In a small gantry robot this piece joins the horizontal axis to the vertical one. Datum is the centre of the horizontal ball carriage's face, 27 mm high, with M3 holes on a 20 mm square. In front, a vertical rail 12 mm wide and 120 long is centred 44 mm to the left and 113 below. The lift motor's support attaches 72 mm left and 46 below; the drive belt's tab sits on an edge 20 mm above the datum. The lift screw can push with 150 N against a tool row 108 mm to its side, and that row, 63 mm long, must stay level. Sensors 50 mm long stand below, on a seat 247 mm under the datum. The plate also carries, in front, two rubber stops beside the rail's ends, the lift's home sensor (two M3 screws 19.5 mm apart, centred 4 mm right and 49 below) and an M4 cable clip (27 mm left, 10 above); behind, a 3 mm pin (20 mm right, 28 below) trips the horizontal axis's home sensor. Yearly need: 150.

The hard demand is a level tool row under an offset thrust: 150 x 0.108 = 16 N m, turning in the plate's own plane. A flat plate is stiffest that way, so it is one 8 mm piece of 6061, milled.

The column behind the rail is 34 mm wide: 16,200 / (8 x 34² / 6) = 11 MPa. It ends 185 mm below the datum, 12 mm above sensors that stand on their seat.

Screws alone could slip, so location is by fit. The rail lies in a groove 1 mm deep with 0.02 mm of play; over 120 mm, that tilts a 63 mm row by about 0.01 mm. Bending adds more: with the lift's carriage at its lowest, 80 mm of column turns by 16,200 x 80 / (69,000 x 8 x 34³ / 12) = 0.0007, or 0.045 mm over the row. At full thrust this plate thus tilts it by about 0.06 mm; the fit and give of the two ball carriages come on top. Two pressed 3 mm dowels, 29 mm apart, bear on the upper side of the horizontal carriage. They set the level at assembly but cannot hold it under thrust, which lifts the plate off the right-hand one. There the carriage's four M3 screws hold by friction: 150 N, 36 mm to the right of the datum, puts 125 N on the worst of them, and each grips with 0.15 x 1,500 = 225 N when tightened to 0.9 N m. Groove and dowel holes are cut in one set-up, which keeps them true to each other.

An arm to the left takes the motor support, and the top edge is tapped for the belt's tab.

The part in build123d (millimetres):

```python
"""Carriage plate.

The solid's origin is the brief's datum, with Y up and Z to the front.
The constants are places in the robot, where Z is up and the datum lies at (20, -24, 338).
"""

import math
from build123d import *

UP, DOWN, LEFT, RIGHT, FORE, AFT = (0, 0, 1), (0, 0, -1), (-1, 0, 0), (1, 0, 0), (0, -1, 0), (0, 1, 0)
SIDES = (-1, 1)
HANG = (Align.CENTER, Align.CENTER, Align.MAX)
FLIP = Rot(180, 0, 0)


def datum(origin, normal=UP, x_dir=None):
    if x_dir is None:
        x_dir = AFT if abs(Vector(normal).X) > 0.9 else RIGHT
    return Plane(origin, x_dir=x_dir, z_dir=normal).location


def spots(way, points):
    """Seats of fasteners whose heads face that way."""
    return [datum(p, way) for p in points]


def on(place, points, height=0, under=False):
    """Seats on a face of the piece that lies at place."""
    return [place * Pos(u, v, height) * (FLIP if under else Pos()) for u, v in points]


def below(places, depth, flipped=False):
    return [p * Pos(0, 0, -depth) * (FLIP if flipped else Pos()) for p in places]


def square(across, along=None, at=(0, 0)):
    return [(at[0] + a * across / 2, at[1] + b * (along or across) / 2) for a in SIDES for b in SIDES]


def row(count, pitch):
    return [(k - (count - 1) / 2) * pitch for k in range(count)]


PITCH = {2: 0.4, 2.5: 0.45, 3: 0.5, 4: 0.7, 5: 0.8}
CLEARANCE = {2: 2.4, 2.5: 2.9, 3: 3.4, 4: 4.5, 5: 5.5}
COUNTERBORE = {3: 6.5, 4: 8}
DOWEL, PRESS, SLIP = 3, -0.03, 0.02  # reamed holes: under size where a pin is pressed in, over where it slides in
Z_GUIDE = "12 short"
GUIDES = {12: (12, 8, 25, 3, 4.5, 250, 13, 3, 27, 45.4, 20, 20, 3.5), Z_GUIDE: (12, 8, 25, 3, 4.5, 120, 13, 3, 27, 45.4, 20, 20, 3.5), 7: (7, 4.8, 15, 2, 2.3, 40, 8, 1.5, 17, 22.5, 8, 12, 2.5)}
INNER = 197
PLATE_T = 8
SHEET_T = 1.5
BULKHEAD_Y = 160
BAY = BULKHEAD_Y + SHEET_T
SHELF_Z = 312
SHELF_TOP = SHELF_Z + PLATE_T
X_RANGE, Y_RANGE, Z_RANGE = (-114, 46), (-85, 95), (-28, 42)
OVERRUN = 2
BUMPER_D = 12
RAIL_Z, SEAT_Z, FLAG_Z = 338, 358, 310
TAB_THICK = 3
CLAMP_T = 4
CLAMP_HOLES = row(2, 8)
BEAM_BACK = -3
BEAM_FRONT = BEAM_BACK - PLATE_T
Y_BLOCK, X_BLOCK, Z_BLOCK = 26, 20, 218  # middles of the ball carriages
END_X = INNER - GUIDES[12][6]
CARRIAGE_BACK = BEAM_FRONT - GUIDES[12][6]
CARRIAGE_FRONT = CARRIAGE_BACK - PLATE_T
Z_RAIL_X = -24
Z_SCREW_X = -52
Z_MOTOR_Z = 296
RAIL_GROOVE = 1
CARRIAGE_FOOT = 153  # plate and lead screw end above a rack of sensors 50 long
X_CARRIAGE = datum((X_BLOCK, BEAM_FRONT, RAIL_Z), FORE)
Z_RAIL, Z_CARRIAGE = (datum((Z_RAIL_X, CARRIAGE_FRONT + RAIL_GROOVE, z), FORE, UP) for z in (Z_BLOCK + sum(Z_RANGE) / 2, Z_BLOCK))
CARRIAGE = datum((X_BLOCK, CARRIAGE_BACK, RAIL_Z), FORE)
CLAMPS = [Pos(PLATE_T / 2 - END_X, Y_BLOCK, SEAT_Z) * Rot(0, 0, 90), Pos(X_BLOCK, CARRIAGE_BACK - PLATE_T / 2, SEAT_Z)]
CLAMP_SCREWS = [p for c in CLAMPS for p in on(c, [(x, 0) for x in CLAMP_HOLES], TAB_THICK + CLAMP_T)]
Z_BRACKET_SCREWS = spots(AFT, [(Z_SCREW_X + x, CARRIAGE_BACK, Z_MOTOR_Z - PLATE_T / 2) for x in row(2, 16)])
CARRIAGE_DOWELS = spots(AFT, [(X_BLOCK + x, CARRIAGE_BACK + 4, RAIL_Z + (GUIDES[12][8] + DOWEL) / 2) for x in row(2, 29)])  # they bear on the X carriage's reference side


def rail_screws(size, place):
    _, height, pitch, _, sink, length = GUIDES[size][:6]
    return on(place, [(x, 0) for x in row(int((length - 8) // pitch) + 1, pitch)], height - sink)


def carriage_screws(size, place, grip):
    return on(place, square(*GUIDES[size][10:12]), GUIDES[size][6] + grip)


def bumpers(size, rail, travel, side):
    """A rubber stop beside each end of a rail, where the carriage meets it just past its travel."""
    reach = (travel[1] - travel[0] + GUIDES[size][9] + BUMPER_D) / 2 + OVERRUN
    return on(rail, [(x, side * (GUIDES[size][0] + BUMPER_D + 1) / 2) for x in row(2, 2 * reach)])


Z_RAIL_SCREWS = rail_screws(Z_GUIDE, Z_RAIL)
X_CARRIAGE_SCREWS = carriage_screws(12, X_CARRIAGE, 5)
Z_BUMPERS = below(bumpers(Z_GUIDE, Z_RAIL, Z_RANGE, -1), -RAIL_GROOVE)
SCAN_RANGE = (-4, 4)
SUBPLATE_T = 6
SCANNER = Pos(-60, 232, SHELF_TOP + SUBPLATE_T) * Rot(0, 0, -90)
SCAN_WING = (-6, -27)
FLAGS = [datum((2 - INNER, Y_BLOCK, FLAG_Z), LEFT), datum((40, BEAM_FRONT - 2, FLAG_Z), AFT), datum((24, CARRIAGE_FRONT - 2, 240), AFT), SCANNER * datum((*SCAN_WING, 2), DOWN)]
SENSOR_REACH = 7
SENSOR_HOLES = [(x, 0) for x in row(2, 19.5)]
SENSOR_EAR = 3
SENSORS = [datum((-INNER, Y_BLOCK + Y_RANGE[1] + SENSOR_REACH, FLAG_Z), RIGHT, UP), datum((FLAGS[1].position.X + X_RANGE[1] + SENSOR_REACH, BEAM_FRONT, FLAG_Z), FORE, UP),
           datum((FLAGS[2].position.X, CARRIAGE_FRONT, FLAGS[2].position.Z + Z_RANGE[1] + SENSOR_REACH), FORE, LEFT), SCANNER * Pos(SCAN_WING[0] + SCAN_RANGE[0] - SENSOR_REACH, SCAN_WING[1], 0) * Rot(0, 0, -90)]
SENSOR_SCREWS = [on(p, SENSOR_HOLES, SENSOR_EAR) for p in SENSORS]
P_CLIPS = [datum((-167, BAY, 250), AFT), datum((-110, BULKHEAD_Y, 380), FORE), datum((-70, BEAM_BACK, 380), AFT), datum((-7, CARRIAGE_FRONT, 348), FORE, LEFT)]


def drill(places, d, depth, start=0):
    with Locations(*below(places, start)):
        Cylinder(d / 2, depth, align=HANG, mode=Mode.SUBTRACT)


def clear(places, size, depth, start=0):
    drill(places, CLEARANCE[size], depth + 0.2, start - 0.1)


def counterbore(places, size, grip):
    clear(places, size, grip)
    drill(places, COUNTERBORE[size], 5, -5)


def blind(places, d, depth, start=0):
    """A drilled hole with its point."""
    drill(places, d, depth, start)
    with Locations(*below(places, start + depth)):
        Cone(0, d / 2, d / 2 * math.tan(math.radians(20)), align=HANG, mode=Mode.SUBTRACT)


def tap(places, size, start, depth, through=False):
    """A thread that begins start under the screw's head; a blind one is drilled three pitches deeper."""
    drill(places, size, depth + 0.1 + 0.1 * through, start - 0.1)
    if not through:
        blind(places, size - PITCH[size], 3 * PITCH[size], start + depth)


def outline(points, radius):
    """A plate's outline with all corners rounded."""
    with BuildSketch() as plate:
        with BuildLine():
            FilletPolyline(*points, radius=radius, close=True)
        make_face()
    return plate.sketch


corners = [(-36, CARRIAGE_FOOT), (-2, CARRIAGE_FOOT), (-2, 270), (48, 270), (48, SEAT_Z), (-26, SEAT_Z), (-26, 304), (-74, 304), (-74, 280), (-36, 280)]
with BuildPart() as plate:
    with BuildSketch():
        add(outline([(x - X_BLOCK, z - RAIL_Z) for x, z in corners], 5.5))
    extrude(amount=PLATE_T)
    with BuildSketch(Plane(CARRIAGE.inverse() * Z_RAIL)):
        SlotCenterToCenter(GUIDES[Z_GUIDE][5], GUIDES[Z_GUIDE][0] + SLIP)
    extrude(amount=RAIL_GROOVE, mode=Mode.SUBTRACT)
    with Locations(CARRIAGE.inverse()):
        counterbore(X_CARRIAGE_SCREWS, 3, 5)
        clear(Z_BRACKET_SCREWS, 4, PLATE_T)
        tap(Z_BUMPERS + below(Z_RAIL_SCREWS, 3.5) + below(SENSOR_SCREWS[2], SENSOR_EAR), 3, 0, PLATE_T, through=True)
        tap(P_CLIPS[3:], 4, 0, PLATE_T, through=True)
        tap(CLAMP_SCREWS[2:], 3, TAB_THICK + CLAMP_T, 6.5)
        drill(FLAGS[1:2] + CARRIAGE_DOWELS, DOWEL + PRESS, 20)

result = plate.part
```
